Half of a slim, grease-filled gear housing that turns at 170 rpm and more, in splashing mud. Datum: the joint face and the middle axis.

- Five gears stand in line, with axes at 0, ±48 and ±96 mm. Each is 12 mm wide, centred on the joint face, and sweeps a radius of 29.3 mm.
- A fixed 25 mm sleeve enters through the middle, with a seal 25 x 35 x 7.
- Pins at ±48 mm and shafts at ±96 mm, all 10 mm, are held in this half. A 3 mm cross pin, 13.5 mm behind the joint, keeps each shaft from turning.
- Each shaft takes 175 N sideways, 70 mm in front of the joint.
- Four M5 screws come from the other half at x = ±64, y = ±40 mm.
- Fixed bolt heads begin 20.7 mm behind the joint.
- 2,400 a year.

At 2,400 a year a die-casting tool pays, and it gives 3 mm walls on a part that is swung round all day. I use A380 with 3 degrees of draft.

The cavity follows the gears with a 31 mm radius and is 8 mm deep, which leaves 2 mm of grease behind them. Machined faces at 6.2 mm guide each gear with 0.2 mm of play.

The shafts set the height. The bores are 11.8 mm long, of which the lead-ins of bore and shaft leave a grip of 10.5 mm. It carries 175 N x 82 mm = 14.4 N m, with an edge pressure of 6 x 14,400 / (10 x 10.5²) + 175 / (10 x 10.5) = 80 MPa, which the alloy, with a yield point near 160 MPa, stands. The bosses so end at 18 mm, 2.7 mm short of the bolt heads. They are 18 mm across, with 4 mm of wall.

Joint face, thrust faces, seal bore and the four 10 mm bores are milled in one set-up, so the gear centres stay true. The cross-pin holes follow. The M5 threads sit in ears outside the grease.

The model, in CadQuery:

```python
"""Rotor back."""

import math
import cadquery as cq


def grid(xs, ys):
    return [(x, y) for x in xs for y in ys]


def both(size, middle=0):
    return (middle + size, middle - size)


MIDDLE = [(0, 0)]
CAST_DRAFT = 3
DIE_STOCK = 0.5
GEAR_STEP = 48  # from shaft to shaft
IDLERS, PLANETS = grid(both(GEAR_STEP), [0]), grid(both(2 * GEAR_STEP), [0])
ROOM_X, ROOM_Y, ROOM_R = 2 * GEAR_STEP, 8, 31
ROOM_LEAN = math.atan2(ROOM_Y, ROOM_X)
EAR_X, EAR_Y, EAR_D = 64, 40, 12
ROTOR_EARS = grid(both(EAR_X), both(EAR_Y))
ROTOR_DEPTH, ROTOR_WALL, ROTOR_EAR_H, THRUST_FACE = 8, 3, 9, 6.2
ROTOR_BACK_H = 18
CAM_PIN_Z = 13.5
CAM_SHAFT_D = 10


def hull(r, height, edge):
    """A drafted body inside a taut band round the room's four circles, with a rounded top edge."""
    dx, dy = r * math.sin(ROOM_LEAN), r * math.cos(ROOM_LEAN)
    return (
        cq.Workplane("XY", origin=(0, 0, -DIE_STOCK))
        .moveTo(ROOM_X + dx, -dy)
        .threePointArc((ROOM_X + r, 0), (ROOM_X + dx, dy))
        .lineTo(dx, ROOM_Y + dy)
        .threePointArc((0, ROOM_Y + r), (-dx, ROOM_Y + dy))
        .lineTo(-ROOM_X - dx, dy)
        .threePointArc((-ROOM_X - r, 0), (-ROOM_X - dx, -dy))
        .lineTo(-dx, -ROOM_Y - dy)
        .threePointArc((0, -ROOM_Y - r), (dx, -ROOM_Y - dy))
        .close()
        .extrude(height + DIE_STOCK, taper=CAST_DRAFT)
        .faces(">Z")
        .edges()
        .fillet(edge)
    )


def spun(spots, *corners):
    """Revolves corners (r, z) about z, at each of the spots."""
    solid = cq.Workplane("XZ").polyline(corners).close().revolve(360, (0, 0), (0, 1)).val()
    return cq.Workplane("XY").pushPoints(spots).eachpoint(lambda place: solid.moved(place))


def boss(d, spots, z0, z1):
    """A drafted boss that ends d across at z1."""
    root = d / 2 + abs(z1 - z0) * math.tan(math.radians(CAST_DRAFT))
    return spun(spots, (0, z0), (root, z0), (d / 2, z1), (0, z1))


def seat(d, spots, z0, z1, lead=0.5):
    """A bore from its mouth at z0 to z1, with a lead-in."""
    return spun(spots, (0, z0), (d / 2 + lead, z0), (d / 2, z0 + lead), (d / 2, z1), (0, z1))


def holes(d, spots, z0, z1):
    return cq.Workplane("XY", origin=(0, 0, z0)).pushPoints(spots).circle(d / 2).extrude(z1 - z0)


# ears for the screws, each reaching square to the rim of the room
reach = (EAR_X - ROOM_X) * math.sin(ROOM_LEAN) + EAR_Y * math.cos(ROOM_LEAN) - ROOM_R
ears = (
    cq.Workplane("XY", origin=(0, 0, -DIE_STOCK))
    .moveTo(EAR_X - reach / 2 * math.sin(ROOM_LEAN), EAR_Y - reach / 2 * math.cos(ROOM_LEAN))
    .slot2D(reach + EAR_D, EAR_D, 90 - math.degrees(ROOM_LEAN))
    .extrude(ROTOR_EAR_H + DIE_STOCK, taper=CAST_DRAFT)
    .mirror("YZ", (0, 0, 0), union=True)
    .mirror("XZ", (0, 0, 0), union=True)
)

# the casting, open toward -z, with stock on the joint face
back = (
    hull(ROOM_R + ROTOR_WALL, ROTOR_DEPTH + ROTOR_WALL, 1.5 * ROTOR_WALL)
    .union(ears)
    .cut(hull(ROOM_R, ROTOR_DEPTH, 0.6 * ROTOR_WALL))
)
for d, spots in ((42, MIDDLE), (18, IDLERS + PLANETS)):
    back = back.union(boss(d, spots, ROTOR_DEPTH + 1, ROTOR_BACK_H))
    back = back.union(boss(max(d, 28), spots, ROTOR_DEPTH + 1, THRUST_FACE - DIE_STOCK))

# machining
back = (
    back.cut(cq.Workplane("XY").box(400, 400, 10, centered=(True, True, False)).translate((0, 0, -10)))
    .cut(holes(46, MIDDLE + IDLERS + PLANETS, 0, THRUST_FACE))
    .cut(seat(35, MIDDLE, THRUST_FACE, ROTOR_BACK_H))  # seal 25 x 35
    .cut(seat(CAM_SHAFT_D, IDLERS + PLANETS, THRUST_FACE, ROTOR_BACK_H))
    .cut(holes(5, ROTOR_EARS, 0, ROTOR_BACK_H))
    .cut(
        cq.Workplane("XZ")
        .pushPoints([(x, CAM_PIN_Z) for x, _ in PLANETS])
        .circle(3 / 2)
        .extrude(12, both=True)
    )
)

result = back
```
